Carries one rear wheel's shaft on the side of a mower's body, and closes the body there. Datum: the shaft's axis on the body's flat seat; x forward, distances outward, mm.
- Body: screw bosses at x -99, ±25 above and below the axis, and at x 23, ±28
- Gearmotor inside: 50 across, face at 0, four M4 threads on a 43 circle; a 50 × 3 O-ring lies round it against this part
- On the 12 mm shaft: bearings 28 × 8 starting at 0.5 and 23.5, a 17 × 30 × 7 seal starting at 32 on a sleeve 17 across, the wheel's hub at 40
- The wheel's inner drum, 52 in radius, begins at 35
- Wheel load at 53 out: 110 N steady, 330 N over a kerb; 10 N m peak torque
- Grass, mud, water jets
- 40,000 a year

Over a kerb the outer bearing takes 330 × 48.5 / 23 = 700 N, or 3.1 MPa on its seat. Glass-filled nylon bears that, so a casting isn't needed. The part is injection moulded.

Moulded seats need draft, and two tapered seats would tilt the bearings. Both are cored small and then bored to 27.92 mm, a light press. Each bearing goes in from its own end against a shoulder, and the seal closes the outer end.

The bearing tube, 34.8 mm outside, rises from a 3.5 mm floor that the gearmotor is screwed to. Crossed ribs tie tube and floor to a surrounding cup, which leaves room for the screw heads. The floor's back is flat for the O-ring.

The plate is a 13 mm deep shell with 3 mm walls, and four sunk seats for its screws. A ring of 52 mm radius stands out to 27 mm. It narrows the gap to the turning drum from 22 to 8 mm, so less grass winds in.

The model, in build123d:

```python
"""Drive housing."""

import math
from build123d import *

DRAFT, RIB_DRAFT = 1, 0.5
CASE_WALL, SHELL_WALL, TRIM_WALL, RIB = 3.5, 3, 2.5, 2
CLEAR = 4.6
HEAD_ROOM = 9.5
SEAT = 4.6
PRESS = 0.1
HOUSING_SCREWS = [(x, s * v) for x, v in ((-99, 25), (23, 28)) for s in (1, -1)]
HOUSING_HALF, HOUSING_T, GUARD_RING_R = [(-114, 27, 5), (-102, 39, 5), (28, 39, 5), (40, 27, 5)], 13, 52
GEARBOX_PCD = 43
HUB_AT = 40
AXLE_BEARING, AXLE_BEARINGS_AT, AXLE_SEAL_AT, AXLE_SEAL_D = (12, 17.1, 28, 8), (0.5, 23.5), 32, 30  # 6001: bore, inner ring, outside, width


def both(half):
    """The whole outline from its half."""
    return [(u, -v, *r) for u, v, *r in half] + [c for c in half[::-1] if c[1]]


def oblong(length, width, radius=0, at=(0, 0)):
    return [(at[0] + a * length / 2, at[1] + b * width / 2, radius) for a, b in ((-1, -1), (1, -1), (1, 1), (-1, 1))]


def polar(radius, angle):
    return radius * math.cos(math.radians(angle)), radius * math.sin(math.radians(angle))


def slope(angle):
    return math.tan(math.radians(angle))


def outline(corners, inset=0, z=0):
    """The closed wire through rounded corners, drawn inset inside them at height z."""
    if sum(a[0] * b[1] - b[0] * a[1] for a, b in zip(corners, corners[1:] + corners[:1])) < 0:
        corners = corners[::-1]
    spots, turns = [Vector(c[0], c[1], z) for c in corners], []
    for k, corner in enumerate(corners):
        come, go = (spots[k] - spots[k - 1]).normalized(), (spots[(k + 1) % len(spots)] - spots[k]).normalized()
        bend = math.atan2(come.cross(go).Z, come.dot(go))
        inward = Vector(0, 0, 1).cross(come + go).normalized()
        tip = spots[k] + inward * (inset / math.cos(bend / 2))
        if len(corner) < 3 or not corner[2] or abs(bend) < 1e-6:
            turns.append([tip])
            continue
        radius = max(corner[2] - math.copysign(1, bend) * inset, 0.3)
        leg = radius * math.tan(abs(bend) / 2)
        turns.append([tip - come * leg, tip + inward * math.copysign(radius / math.cos(bend / 2) - radius, bend), tip + go * leg])
    edges = []
    for turn, after in zip(turns, turns[1:] + turns[:1]):
        if len(turn) > 1:
            edges.append(Edge.make_three_point_arc(*turn))
        edges.append(Edge.make_line(turn[-1], after[0]))
    return Wire(edges)


def prism(corners, z0, z1, draft=DRAFT, inset=0):
    """An outline at z0, extruded to z1 and narrowing by the draft."""
    if not draft:
        return Solid.extrude(Face(outline(corners, inset, z0)), (0, 0, z1 - z0))
    return Solid.make_loft([outline(corners, inset, z0), outline(corners, inset + abs(z1 - z0) * slope(draft), z1)], ruled=True)


def cone(d, z0, z1, draft=0):
    """A round of diameter d at z0, narrowing by the draft to z1."""
    base = Plane((0, 0, z0), x_dir=(1, 0, 0), z_dir=(0, 0, z1 - z0))
    if not draft:
        return Solid.make_cylinder(d / 2, abs(z1 - z0), base)
    return Solid.make_cone(d / 2, d / 2 - abs(z1 - z0) * slope(draft), abs(z1 - z0), base)


def turned(section):
    """A section (radius, z) revolved about z."""
    return Solid.revolve(Plane.XZ * Face(outline(section)), 360, Axis.Z)


class Pad(BasePartObject):
    """Drafted extrusion of an outline."""

    def __init__(self, corners, z0, z1, draft=DRAFT, inset=0, mode=Mode.ADD):
        super().__init__(prism(corners, z0, z1, draft, inset), mode=mode)


class Post(BasePartObject):
    """Drafted round boss, with a bore from end to end if one is given, drafted the other way."""

    def __init__(self, d, z0, z1, draft=RIB_DRAFT, bore=0, mode=Mode.ADD):
        super().__init__(cone(d, z0, z1, draft) - cone(bore, z0, z1, -draft) if bore else cone(d, z0, z1, draft), mode=mode)


class Bore(BasePartObject):
    """Round hole from its mouth at z0 to z1, with a lead-in if one is given."""

    def __init__(self, d, z0, z1, draft=0, lead=0):
        way, end = math.copysign(lead, z1 - z0), d / 2 - abs(z1 - z0) * slope(draft)
        shape = turned([(0, z0), (d / 2 + lead, z0), (d / 2, z0 + way), (end, z1), (0, z1)]) if lead else cone(d, z0, z1, draft)
        super().__init__(shape, mode=Mode.SUBTRACT)


class Revolved(BasePartObject):
    """A section revolved about z."""

    def __init__(self, section, mode=Mode.ADD):
        super().__init__(turned(section), mode=mode)


MOTOR_SCREWS = [polar(GEARBOX_PCD / 2, 45 + 90 * k) for k in range(4)]
CUP_OUT, AXLE_SEAT = 32, AXLE_BEARING[2] - 0.08  # the bearings are pressed in to shoulders, and shut in by the motor and the seal
machined = True

_, _, bearing, wide = AXLE_BEARING
with BuildPart() as housing:
    Pad(both(HOUSING_HALF), 0, HOUSING_T, 2)
    fillet(housing.faces().sort_by(Axis.Z)[-1].edges(), 2)
    Revolved([(0, 0), (GUARD_RING_R, 0), (GUARD_RING_R - 0.5, 27), (GUARD_RING_R - 2.9, 27), (GUARD_RING_R - 3.2, HOUSING_T), (0, HOUSING_T)])
    Pad(both(HOUSING_HALF), 0, HOUSING_T - SHELL_WALL, 2, inset=SHELL_WALL, mode=Mode.SUBTRACT)
    Bore(2 * (GUARD_RING_R - SHELL_WALL), 0, HOUSING_T - SHELL_WALL, 2)
    Post(2 * CUP_OUT, 0, HOUSING_T - 1, -DRAFT)
    with Locations(*HOUSING_SCREWS):
        Post(HEAD_ROOM + 2 * RIB, 0, HOUSING_T - 1, -DRAFT)
        Bore(HEAD_ROOM, SEAT, HOUSING_T + 1, -DRAFT)
        Bore(CLEAR, 0, SEAT)
    Bore(2 * (CUP_OUT - SHELL_WALL), CASE_WALL, HOUSING_T + 1, -DRAFT)
    Post(bearing + 6.8, CASE_WALL - 1, HUB_AT - 0.5)
    for angle in (0, 90):
        with Locations(Rot(0, 0, angle)):
            Pad(oblong(2 * CUP_OUT - 3, TRIM_WALL), CASE_WALL - 1, HOUSING_T - 1, RIB_DRAFT)
    for x in (-58, -80):
        Pad(oblong(RIB + 0.4, 2 * HOUSING_HALF[1][1] - 3, 0, (x, 0)), HOUSING_T - 1, 1, RIB_DRAFT)
    Bore(bearing - 2.6, 0, HUB_AT, -RIB_DRAFT)
    for mouth, shoulder in ((0, AXLE_BEARINGS_AT[0] + wide), (AXLE_SEAL_AT, AXLE_BEARINGS_AT[1])):
        if machined:
            Bore(AXLE_SEAT, mouth, shoulder, lead=0.4)
        else:
            Bore(AXLE_SEAT - 0.4, mouth, shoulder, DRAFT, lead=0.6)
    Bore(AXLE_SEAL_D - PRESS, HUB_AT - 0.5, AXLE_SEAL_AT, DRAFT, lead=0.4)
    with Locations(*MOTOR_SCREWS):
        Bore(4.5, 0, CASE_WALL)

result = housing.part
```
